This shaft carries the rotor, brake hub and angle sensor of a servo motor. Positions run from the motor's mounting face, positive into the motor.

1. Output end: 14 k6, 30 mm long, plain, M5 centre thread.
2. Bearing 6203 from 11 to 23 mm; it needs a 21.2 mm shoulder behind it.
3. Rotor packs, bore 20 mm, from 36.5 to 98.5 mm, with an inward key 2.95 mm wide and 1 mm deep. A 4 mm ring, bore 19.98 mm, sits at each end.
4. Brake hub with shim, bore 17 mm, from 103.3 to 109.8 mm, pressed on from the rear; 3.2 Nm.
5. Bearing 6201 from 132.8 to 142.8 mm, needing a 16.2 mm shoulder in front and a 1 mm snap ring behind.
6. Sensor: 1:10 cone, 9 mm at 152 mm and 10 mm long, with a central M4 screw.
7. Loads: 11.7 Nm; 300 N radially at the tip; 100 N axially.
8. 10,000 a year.

Apart from the front bearing, everything goes on from the rear, so the diameters fall that way: 20, 17, 16.6 and 12 mm, then the cone. A 23 mm collar from 23 to 32.5 mm is the shoulder for the front bearing on one side and the stop for the rotor on the other. The 16.6 mm waist lets the brake hub pass and still gives the rear bearing its shoulder.

I turn it from C45 and grind the seats; 1.5 mm relief grooves let the wheel run out. The weakest section is the groove at the mounting face, 13.5 mm across. There 300 N × 30 mm gives 37 MPa in bending, and 11.7 Nm gives 24 MPa in shear. C45 carries that easily.

The packs press on at 20.04 mm. The keyway is 3 mm wide with its floor 8.8 mm from the axis. The hub's seat lies lower, at 8.52 mm, so the cutter runs out over the step without marking it.

The model, in CadQuery:

```python
"""Shaft."""

import math
import cadquery as cq

REAR_JOINT = 133
LEAD_IN = 0.5
FRONT_BEARING = (17, 40, 12)
FRONT_BEARING_AT = 11
REAR_BEARING, BEARING_PROUD = (12, 32, 10), 0.2  # it locates the rotor, and stands proud so that the brake's flange clamps its outer ring
REAR_BEARING_AT = REAR_JOINT - BEARING_PROUD
REAR_SHOULDER = REAR_BEARING_AT + REAR_BEARING[2]
ENCODER_TAP, ENCODER_SINK_D = (4, 0.7, 10, 12.5), 5
CENTRE_TAP = (5, 0.8, 12.5, 17)  # DIN 332-D M5
STACK_AT = 36.5
CORE_BORE = 20
KEY_WIDTH = 3
KEY_DEPTH = 1
BALANCE = 4
END_D, END_LENGTH, END_CHAMFER = 14, 30, 0.8
CENTRE_SINK_D, CENTRE_GUIDE_D, CENTRE_GUIDE = 8.1, 5.3, 4
SNAP_GROOVE_D = 11.4
SNAP_GROOVE = 1.1
K5, S6, PRESS = 0.01, 0.04, 0.04
COLLAR_D, HUB_SEAT_D, WAIST_D = 23, 17, 16.6  # a 6203 needs a shoulder of 21.2, a 6201 of 16.2
JOURNAL_END, CONE_AT, CONE_LENGTH, CONE_D = 145.5, 152, 10, (9, 8)  # 1:10
RELIEF, RELIEF_DEPTH = 1.5, 0.25
SHIM, BRAKE_HUB, BRAKE_SPRING, ARMATURE, AIR_GAP, FIELD = 0.5, 6, 0.3, 3.5, 0.2, 19
FIELD_AT = REAR_BEARING_AT - FIELD
ARMATURE_AT = FIELD_AT - AIR_GAP - ARMATURE
HUB_FACE = ARMATURE_AT - BRAKE_SPRING
HUB_AT, HUB_SEAT_END = HUB_FACE - BRAKE_HUB - SHIM, HUB_FACE + 1


def lean(height, degrees):
    return height * math.tan(math.radians(degrees))


def turned(points):
    """A closed (radius, z) outline revolved about z."""
    return cq.Workplane("XZ").polyline(points).close().revolve(360, (0, 0, 0), (0, 1, 0))


def drilled(d, depth, point=140):
    """What a drill takes, from z = 0 down."""
    return turned([(0, 0), (d / 2, 0), (d / 2, -depth), (0, -depth - lean(d / 2, 90 - point / 2))])


def tapped(size, pitch, thread, depth):
    """A blind tapped hole, from z = 0 down."""
    return drilled(size - pitch, depth).union(cq.Workplane("XY").circle(size / 2).extrude(-thread))


def countersink(d):
    """A 60 degree countersink, from z = 0 down."""
    return turned([(0, 0), (d / 2, 0), (0, -lean(d / 2, 60))])


COLLAR_AT, CORE_SEAT_AT = FRONT_BEARING_AT + FRONT_BEARING[2], STACK_AT - BALANCE
SHAFT_END = CONE_AT + CONE_LENGTH
SEATS = [(END_D + K5, -END_LENGTH, 0), (FRONT_BEARING[0] + K5, 0, COLLAR_AT), (CORE_BORE + PRESS, CORE_SEAT_AT, HUB_AT),
         (HUB_SEAT_D + S6, HUB_AT, HUB_SEAT_END), (REAR_BEARING[0] + K5, REAR_BEARING_AT, JOURNAL_END)]
GROOVES = [(END_D - 2 * RELIEF_DEPTH, -RELIEF, RELIEF), (FRONT_BEARING[0] - 2 * RELIEF_DEPTH, COLLAR_AT - RELIEF, RELIEF),
           (CORE_BORE - 2 * RELIEF_DEPTH, CORE_SEAT_AT, RELIEF), (HUB_SEAT_D - 2 * RELIEF_DEPTH, HUB_AT, RELIEF),
           (REAR_BEARING[0] - 2 * RELIEF_DEPTH, REAR_BEARING_AT, RELIEF), (SNAP_GROOVE_D, REAR_SHOULDER, SNAP_GROOVE)]
CONE = [(CONE_D[0] / 2, JOURNAL_END + 2.5), (CONE_D[0] / 2, CONE_AT), (CONE_D[1] / 2, SHAFT_END)]
KEYWAY_FLOOR, KEYWAY_FROM = CORE_BORE / 2 - KEY_DEPTH - 0.2, STACK_AT - 0.3


def shaft_profile():
    """Radius and depth from the shaft end to the encoder cone."""
    end, front, core, hub, rear = [d / 2 for d, *_ in SEATS]
    collar, waist, c = COLLAR_D / 2, WAIST_D / 2, LEAD_IN
    return [(end - END_CHAMFER, -END_LENGTH), (end, END_CHAMFER - END_LENGTH), (end, 0), (front - 0.3, 0), (front, 0.3), (front, COLLAR_AT),
            (collar - c, COLLAR_AT), (collar, COLLAR_AT + c), (collar, CORE_SEAT_AT - c), (collar - c, CORE_SEAT_AT), (core, CORE_SEAT_AT),
            (core, HUB_AT - 0.8), (core - 0.3, HUB_AT), (hub, HUB_AT), (hub, HUB_SEAT_END), (waist, HUB_SEAT_END + 1), (waist, REAR_BEARING_AT),
            (rear, REAR_BEARING_AT), (rear, JOURNAL_END), *CONE]


shaft = turned([(0, -END_LENGTH), *shaft_profile(), (0, SHAFT_END)])

for root, z, width in GROOVES:
    shaft = shaft.cut(cq.Workplane("XY", origin=(0, 0, z)).circle((COLLAR_D + 1) / 2).circle(root / 2).extrude(width))

keyway = (
    cq.Workplane("XZ", origin=(0, KEYWAY_FLOOR, (KEYWAY_FROM + HUB_AT) / 2))
    .slot2D(HUB_AT - KEYWAY_FROM + KEY_WIDTH, KEY_WIDTH, 90)
    .extrude(-2)
)
shaft = shaft.cut(keyway)

for tool in (tapped(*CENTRE_TAP), drilled(CENTRE_GUIDE_D, CENTRE_GUIDE), countersink(CENTRE_SINK_D)):
    shaft = shaft.cut(tool.rotate((0, 0, 0), (1, 0, 0), 180).translate((0, 0, -END_LENGTH)))

for tool in (tapped(*ENCODER_TAP), countersink(ENCODER_SINK_D)):
    shaft = shaft.cut(tool.translate((0, 0, SHAFT_END)))

result = shaft
```
